- What it does: gives a robot's right hand its white back and closes the wiring in the palm.
- Datum: the wrist joint's centre. x points out through the back of the hand, z up the arm.
- Palm: a dark body, 2.2 mm inside the hand's intended outer surface. The hand is about 81 mm wide. The palm's top is at z = -24, and it ends 10 mm above each knuckle axis.
- Wiring channel: opens towards the back from z = -43 to -61, 60 mm wide, with a small voltage converter in it. A slot in the middle of the hand, 6 mm wide and also open towards the back, brings the lead down to it from the palm's top.
- Wrist disc: at 25° of sideways swing its rim comes down to x = 18, z = -31.5.
- Knuckle axes: between z = -85 and -96, at x = 0. The fingers fold towards the palm.
- Loads: knocks against shelves; it carries none of the payload.
- Quantity: 20 a year, no moulds.

With 2.2 mm between palm and outer surface, I use a 2 mm skin and a 0.2 mm glue line. Bonding supports the thin wall against knocks wherever the palm lies behind it, and leaves no screw heads on the back of the hand. Over the wiring channel, 18 mm high, and over the knuckles, where the skin stands up to about 13 mm beyond the palm, the 2 mm wall takes a knock alone. Its free lower edge is the likeliest place to crack. So the first print gets knocked there against a shelf's edge before the others are made. If it cracks, the wall beyond the palm must grow inwards to 3 mm across the back, where the knuckles leave room for it. The price is that the converter can only be reached by breaking the bond.

It is printed in PA12 powder, since 20 pieces don't pay for a mould, and painted white.

The skin wraps round both sides of the hand to x = 6.5, so its edge also covers the ends of the wiring channel. The top edge dips to about z = -36 in the middle. That keeps it about 4 mm from the wrist disc at full swing. But by itself this edge would leave the lead's slot open above it, 6 mm wide and about 12 mm long. So a tongue grows from the skin and fills this slot's mouth up to z = -24.5, just short of the wrist block that sits on the palm's top. It is 5.6 mm wide, which leaves a 0.2 mm glue line on each side, and 2 mm thick. It is sunk 1 mm below the cut for the disc, so that the disc passes over it. The lower edge follows a curve over the knuckles, which turn away from it as the fingers fold.

The model, in CadQuery:

```python
"""Right hand back. It is drawn as a left one, with x out through the back of the hand, and then mirrored: in the result the back of the hand faces -x."""

import math
import cadquery as cq

HAND_SKIN = ((-12, -20, 19, -24, 25, 2.4), (-30, -24, 21, -30, 29, 2.8), (-55, -22, 21, -39, 35, 3.2), (-80, -16, 18, -43, 38, 4), (-105, -14, 15, -43, 38, 4))
PANEL = 2.0
FAR = 500  # beyond any link


def even(rows, count):
    """Rows at even steps, on curves that pass through the given ones and never overshoot them."""
    steps = [math.hypot(b[0] - a[0], max(abs(v - u) for u, v in zip(a[1:5], b[1:5]))) for a, b in zip(rows, rows[1:])]
    rates = [[(v - u) / h for u, v in zip(a, b)] for a, b, h in zip(rows, rows[1:], steps)]
    slopes = [rates[0], *([2 * p * q / (p + q) if p * q > 0 else 0 for p, q in zip(a, b)] for a, b in zip(rates, rates[1:])), rates[-1]]
    out = []
    for i in range(count):
        s, k = i * sum(steps) / (count - 1), 0
        while k < len(steps) - 1 and s > steps[k]:
            s, k = s - steps[k], k + 1
        t, h = s / steps[k], steps[k]
        out.append([(1 + 2 * t) * (1 - t) ** 2 * a + t * (1 - t) ** 2 * h * p + t * t * (3 - 2 * t) * b + t * t * (t - 1) * h * q
                    for a, b, p, q in zip(rows[k], rows[k + 1], slopes[k], slopes[k + 1])])
    return out


def round_row(row, count, start):
    """Points round one row; start is the first one's angle from the +y side."""
    z, x0, x1, y0, y1, n = row
    turns = [2 * math.pi * k / count + math.radians(start) for k in range(count)]
    full = [(abs(math.sin(t)) ** n + abs(math.cos(t)) ** n) ** (-1 / n) for t in turns]
    return [cq.Vector((x0 + x1 + (x1 - x0) * r * math.sin(t)) / 2, (y0 + y1 + (y1 - y0) * r * math.cos(t)) / 2, z) for t, r in zip(turns, full)]


def skin(rows, under=0.0, start=30, around=24):
    """The smooth solid through rows, or the one that lies so far under its surface."""
    rings = [round_row(row, around, start) for row in even(rows, min(2 * len(rows), 20))]
    wires = []
    for i, ring in enumerate(rings):
        before, after = rings[max(i - 1, 0)], rings[min(i + 1, len(rings) - 1)]
        inward = [(ring[(k + 1) % around] - ring[k - 1]).cross(before[k] - after[k]).normalized() for k in range(around)]
        points = [p + n * under for p, n in zip(ring, inward)]
        if i in (0, len(rings) - 1):
            level = sum(p.z for p in points) / around
            points = [cq.Vector(p.x, p.y, level) for p in points]
        edge = cq.Edge.makeSpline(points, periodic=True, parameters=list(range(around + 1)))
        wires.append(cq.Wire.assembleEdges([edge]))
    return cq.Workplane(obj=cq.Solid.makeLoft(wires))


PALM_Z = -24

# What the wrist's disc sweeps over the back of the hand.
wrist_room = (
    cq.Workplane("XZ")
    .polyline([(12, PALM_Z + 1), (18.4, -35), (40, -44.5), (40, PALM_Z + 1)])
    .close()
    .extrude(FAR, both=True)
)

# Closes the lead's slot in the palm, 1 mm below the cut for the wrist's disc; its root lies in the skin.
lead_tongue = (
    cq.Workplane("XZ")
    .polyline([(9.4, PALM_Z - 0.5), (16.2, -37.3), (20, -39), (20, -36.8), (17.7, -35.8), (11.7, PALM_Z - 0.5)])
    .close()
    .extrude(2.8, both=True)
)

knuckles = (
    cq.Workplane("YZ")
    .spline([(-50, -86), (-25, -94), (0, -93), (22, -86), (45, -76)])
    .lineTo(45, -FAR)
    .lineTo(-50, -FAR)
    .close()
    .extrude(FAR, both=True)
)

above = cq.Workplane("XY", origin=(0, 0, PALM_Z - 1)).rect(2 * FAR, 2 * FAR).extrude(FAR)
palm_side = cq.Workplane("YZ", origin=(6.5, 0, 0)).rect(2 * FAR, 2 * FAR).extrude(-FAR)

left = (
    skin(HAND_SKIN)
    .cut(above)
    .cut(wrist_room)
    .cut(knuckles)
    .cut(palm_side)
    .cut(skin(HAND_SKIN, PANEL))
    .union(lead_tongue)
)

result = left.mirror("YZ")
```
